A washable filter mat lies on the outside of the cabinet's air intake, held by a wire grid. Three of the grid's uprights also fasten it to the panel; these are your part. At 800 machines a year that makes 2400.

- The panel is 1.5 mm sheet. For each upright it has two 5 mm holes, one above the other, 905 mm apart between centres.
- The mat is 15 mm thick and 900 mm high, midway between the holes. It should be pressed lightly to the panel, and be drawn out sideways for washing.
- Eleven level wires of 4 mm cross the uprights on the outside, the first 15 mm above the mat's lower edge, then every 87 mm.
- The complete grid weighs about 1.5 kg, so each of the three carries about 5 N.

The grid must go on and come off by hand from outside, with nothing loose to lose. It stands indoors, in humid air.

An upright that is its own fastener leaves nothing loose. I bend it from 4 mm steel wire, weld it to the cross wires and have the whole grid zinc plated against the humid air.

The wire forms a long bracket round the mat. Its arms are 900 mm apart inside, so they hold the mat above and below but leave its sides open. The upright's inner face stands 13 mm from the panel and presses 2 mm into the mat.

Each arm passes through its hole, and 0.5 mm behind the sheet it kinks by 20° toward the other arm. The tip then reaches about 1.3 mm behind the hole's edge. The long wire springs open by that much to let the tips in. When the grid is pulled at its top or bottom cross wire, close to one of the three uprights, the kink's slope works as a ramp and lets go again. A pull at mid-height bows the long wire outward and closes the hooks, so the grid must be taken off by these edges.

The main bends have a 6 mm radius on the wire's centre line.

CAD program (FreeCAD, mm):

```python
"""Grid hook upright. Its kinked ends spring into holes in the end panel.

The origin lies on the floor under the cabinet's middle; x points out through the panel, z up.
"""

import math
import FreeCAD as App
import Part
from FreeCAD import Vector

LENGTH = 1290
HALF_L = LENGTH / 2
SHEET = 1.5
END_X = HALF_L - SHEET  # outer faces of the end panels
WALL_X = END_X - SHEET
MAT_Z0 = 540
MAT_Z1 = 1440
MAT = 15
WIRE = 4
WIRE_BEND = 1.5 * WIRE
GRID_END_ZS = (MAT_Z0 - WIRE / 2, MAT_Z1 + WIRE / 2)  # the uprights wrap round the mat
HOOK_L, HOOK_KINK = 4, 20  # the hooks' ends behind the end panel
GRID_X = END_X + MAT  # the uprights press into the mat


def rounded_path(points, radius):
    """Straight lines through the points, with a tangent arc at each inner corner."""
    edges = []
    start = points[0]
    for before, corner, after in zip(points, points[1:], points[2:]):
        back, on = (before - corner).normalize(), (after - corner).normalize()
        half = back.getAngle(on) / 2
        crown = corner + (back + on).normalize() * (radius / math.sin(half) - radius)
        arc_start = corner + back * (radius / math.tan(half))
        arc_end = corner + on * (radius / math.tan(half))
        edges.append(Part.makeLine(start, arc_start))
        edges.append(Part.Arc(arc_start, crown, arc_end).toShape())
        start = arc_end
    edges.append(Part.makeLine(start, points[-1]))
    return Part.Wire(edges)


def bent(points, radius, d):
    path = rounded_path(points, radius)
    section = Part.Wire([Part.makeCircle(d / 2, points[0], points[1] - points[0])])
    return path.makePipeShell([section], True, False)


def grid_hook_corners():
    (bottom, top), kink = GRID_END_ZS, WALL_X - 0.5
    tip, barb = kink - HOOK_L, HOOK_L * math.tan(math.radians(HOOK_KINK))
    return [
        Vector(tip, 0, top - barb),
        Vector(kink, 0, top),
        Vector(GRID_X, 0, top),
        Vector(GRID_X, 0, bottom),
        Vector(kink, 0, bottom),
        Vector(tip, 0, bottom + barb),
    ]


result = bent(grid_hook_corners(), WIRE_BEND, WIRE)
Part.show(result)
```
